- Carries a decorative chest panel in front of a toy robot's frame, turned outwards.
- Datum: the frame's front face at the joint, x forward, y outward.
- The frame's seat lies at the datum and faces forward.
- The panel's seat opens at x = 15.85, y = 3.1 mm; its axis points 56° outward from x.
- Both seats: 6.6 mm over eight points, 5.6 mm between their lands, 5.1 mm bore, barbs 4.4 mm apart at 2.85 mm depth. A straight pull of 6 to 10 N opens them.
- The panel with its ribs weighs about 20 g and must not turn in its joint. Children knock it and pull at it.
- Yearly need: 40,000, for indoor use.

Two keyed seats at fixed places need a bent bar with a peg at each end. Straight pieces and 45° elbows wouldn't reach a 56° direction, so this is a shape of its own, moulded in ABS.

The two axes cross 13.75 mm from the frame, which puts the knee there and leaves 3.75 mm to the panel. With a 12.45 mm section, the inner mitre takes 6.225 × tan 28° = 3.3 mm of each leg. The short leg therefore still ends in a full square face, with 0.4 mm to spare.

Both pegs lie in the plane of the bend. The mould parts there, and slides aren't needed, because the four slanting points of each key are trimmed to 4.45 mm apart across the draw. Whole, they would catch in the mould by 0.06 mm a side: they would stand 4.60 mm apart, and the flanks between them and the parting only 4.47 mm. The trimmed sides are upright, but only 0.7 mm high. Each trimmed point keeps its flank away from the parting. Of the four whole points, two face open slots in the seats. So four flanks hold the panel against a turn either way: two on the whole points at the parting, and two on trimmed ones. One core from behind follows the bend and leaves about 1.3 mm sides and a 2.1 mm front. The eight-pointed keys keep the panel from turning.

The model, in OpenSCAD:

```openscad
// Chest link. The origin is at its knee, 13.75 mm in front of the frame; x runs forward and y outward, as in the brief.
// The piece's own front looks to +z, square to the bend, and its open back to -z.

$fn = 96;
eps = 0.01;

U = 12.5;  // grid pitch
PLAY = 0.05;  // between neighbours on the grid
H = (U - PLAY) / 2;  // half the section of a rod
DRAFT = 0.6;
EDGE = 0.25;  // broken edges
SKIN = 1.1;  // side walls of a cored piece
DECK = 2.1;  // front wall of a cored piece
STAR_TIP = 3.3;  // eight-pointed seat: a peg sits in it at steps of 45 degrees
STAR_ROOT = 2.8;
LAND_CUT = 0.4;
KEY_PLAY = 0.05;
KEY_LONG = 2.0;
KEY_WIDE = 4.45;  // a key's slanting points are trimmed to this width, so that they leave the mould
PEG_LONG = 6.1;
NECK_D = 4.0;
HEAD_D = 5.0;
HEAD_AT = 2.95;
NOSE_LONG = 0.6;
NOSE_D = 4.2;
RAMP = 50;  // degrees from the axis, of the head's back
CHEST_BEND = 56;  // the link behind a chest fan
CHEST_LONG = 1.1 * U;
CHEST_SHORT = 0.3 * U;

function polar(radius, angle) = radius * [cos(angle), sin(angle)];

function turned(point, angle) =
    let (c = cos(angle), s = sin(angle))
    [point[0] * c - point[1] * s, point[0] * s + point[1] * c];

function star_points(play = 0) =
    [for (k = [0:15]) polar((k % 2 == 1 ? STAR_ROOT - LAND_CUT : STAR_TIP) - play, k * 22.5)];

function behind_head(radius) = HEAD_AT + (radius - NECK_D / 2) / tan(RAMP);

// Inward normal of the side from a to b of a counterclockwise outline.
function inward(a, b) = [a[1] - b[1], b[0] - a[0]] / norm(b - a);

// An outline with all its sides moved inwards by d.
function inset(outline, d) =
    let (n = len(outline))
    [for (i = [0:n - 1])
        let (p = outline[i],
             before = inward(outline[(i + n - 1) % n], p),
             after = inward(p, outline[(i + 1) % n]))
        p + d * (before + after) / (1 + before * after)];

// A solid through insets of one outline; each level is [z, inset], from the bottom up.
module layered(outline, levels) {
    n = len(outline);
    top = len(levels) - 1;
    polyhedron(
        points = [for (level = levels) for (p = inset(outline, level[1])) [p[0], p[1], level[0]]],
        faces = [
            [for (i = [0:n - 1]) i],
            for (k = [0:top - 1]) for (i = [0:n - 1])
                let (j = (i + 1) % n)
                [k * n + i, (k + 1) * n + i, (k + 1) * n + j, k * n + j],
            [for (i = [n - 1:-1:0]) top * n + i]
        ],
        convexity = 4);
}

// An outline made one grid unit high, drafted both ways from the parting, with its front edges broken.
module bar(outline) {
    lean = tan(DRAFT);
    layered(outline, [
        [-H, H * lean],
        [0, 0],
        [H - EDGE, (H - EDGE) * lean],
        [H, H * lean + EDGE]
    ]);
}

// What a core takes out of a piece from behind.
module pocket(outline, up_to = H - DECK) {
    lean = tan(DRAFT);
    layered(outline, [[-H - eps, -eps * lean], [up_to, (H + up_to) * lean]]);
}

// Along +x from a grid face: key, neck, head.
module peg() {
    rotate([90, 0, 90]) {
        rotate_extrude()
            polygon([
                [0, 0],
                [HEAD_D / 2, 0],
                [HEAD_D / 2, KEY_LONG],
                [NECK_D / 2, KEY_LONG + 0.6],
                [NECK_D / 2, HEAD_AT],
                [HEAD_D / 2, behind_head(HEAD_D / 2)],
                [HEAD_D / 2, PEG_LONG - NOSE_LONG],
                [NOSE_D / 2, PEG_LONG],
                [0, PEG_LONG]
            ]);
        translate([0, 0, -0.5])
            linear_extrude(KEY_LONG + 0.5) {
                difference() {
                    polygon(star_points(KEY_PLAY));
                    // trims the slanting points across the draw
                    for (x = [-1, 1], y = [-1, 1])
                        translate([x * (KEY_WIDE + 2) / 2, y * 2])
                            square(2, center = true);
                }
                circle(STAR_ROOT - KEY_PLAY);
            }
    }
}

// A place that looks along angle, so far out from the origin.
module on_face(angle, out) {
    rotate([0, 0, angle]) translate([out, 0, 0]) children();
}

// Outline of a bent bar whose knee is at the origin.
function knee(long, short, bend, half) =
    let (mitre = half * tan(bend / 2))
    [[-long, -half], [mitre, -half], turned([short, -half], bend),
     turned([short, half], bend), [-mitre, half], [-long, half]];

module chest_link() {
    inner = H - SKIN - 0.2;
    bend = knee(0, CHEST_SHORT - 1.2, CHEST_BEND, inner);

    difference() {
        bar(knee(CHEST_LONG - PLAY / 2, CHEST_SHORT - PLAY / 2, CHEST_BEND, H));
        pocket([
            [1.2 - CHEST_LONG, -inner],
            bend[1],
            bend[2],
            [-3, inner],
            [1.2 - CHEST_LONG, inner]
        ]);
    }
    on_face(180, CHEST_LONG) peg();
    on_face(CHEST_BEND, CHEST_SHORT) peg();
}

chest_link();
```
